Needed: a soft pad that silences a pair of hairdressing shears as they close.

- It sits in a steel cup with a socket 2.2 mm across and 1.4 mm deep. At the socket's floor is a groove 2.9 mm across and 0.5 mm high. The pad has to go in by hand and stay in.
- The other handle's ring strikes it, with up to 60 N behind it. The cup's rim then takes over as the hard stop.
- The ring may travel no more than 0.57 mm from first touch to the rim, or the blades run too far past each other.
- Thousands of closings a day; pivot oil, water and disinfectant.
- 3,000 a year.

Oil from the pivot gets everywhere on shears, so the pad is NBR, compression moulded.

Its length follows from the socket: 1.4 mm deep plus some cushion. At 1.85 mm it stands 0.45 mm proud, inside the 0.57 mm allowed, as the shank is loose in the socket. A shank 2.4 mm across, gripped all round, would be squeezed to 2.2 mm and grow longer: the 0.9 mm of socket above the groove would take only 0.76 mm of its 1.35 mm. Up to 0.59 mm would then stand proud, 0.02 mm too much.

The shank is 1.9 mm across, 0.3 mm less than the socket, so it is not gripped, and the foot alone holds the pad. The foot is 2.8 mm across and 0.5 mm high, 0.3 mm wider than the socket on each side. It squeezes through the socket and springs out into the groove, which holds the pad without adhesive. A 0.3 mm chamfer under the foot starts it into the hole.

The top edge is rounded by 0.7 mm. The first contact is then small and soft.

The slim shank leaves the rubber room to bulge. Rubber gives way in shape but hardly in volume, and the pad has 6.0 mm³ where socket and groove hold 6.7 mm³, so they can take all of it when the ring meets the rim. With a shank 2.4 mm across it would have 8.1 mm³. The other 1.4 mm³ would be squeezed out over the rim, where the ring would nip it and might never reach the steel.

CAD program (OpenSCAD, mm):

```openscad
// Bumper pad.

$fn = 96;

groove_w = 0.5;

// slimmer than the socket, which leaves the rubber room to bulge
pad_d = 1.9;
pad_l = 1.85;
pad_edge = 0.7;

// the pad's foot, which springs out into the groove
barb_d = 2.8;
barb_lead_in = 0.3;

rotate_extrude()
    polygon(concat(
        [
            [0, 0],
            [barb_d / 2 - barb_lead_in, 0],
            [barb_d / 2, barb_lead_in],
            [barb_d / 2, groove_w],
            [pad_d / 2, groove_w]
        ],
        [
            for (a = [0 : 360 / $fn : 90])
                [pad_d / 2 - pad_edge + pad_edge * cos(a),
                 pad_l - pad_edge + pad_edge * sin(a)]
        ],
        [[0, pad_l]]
    ));
```
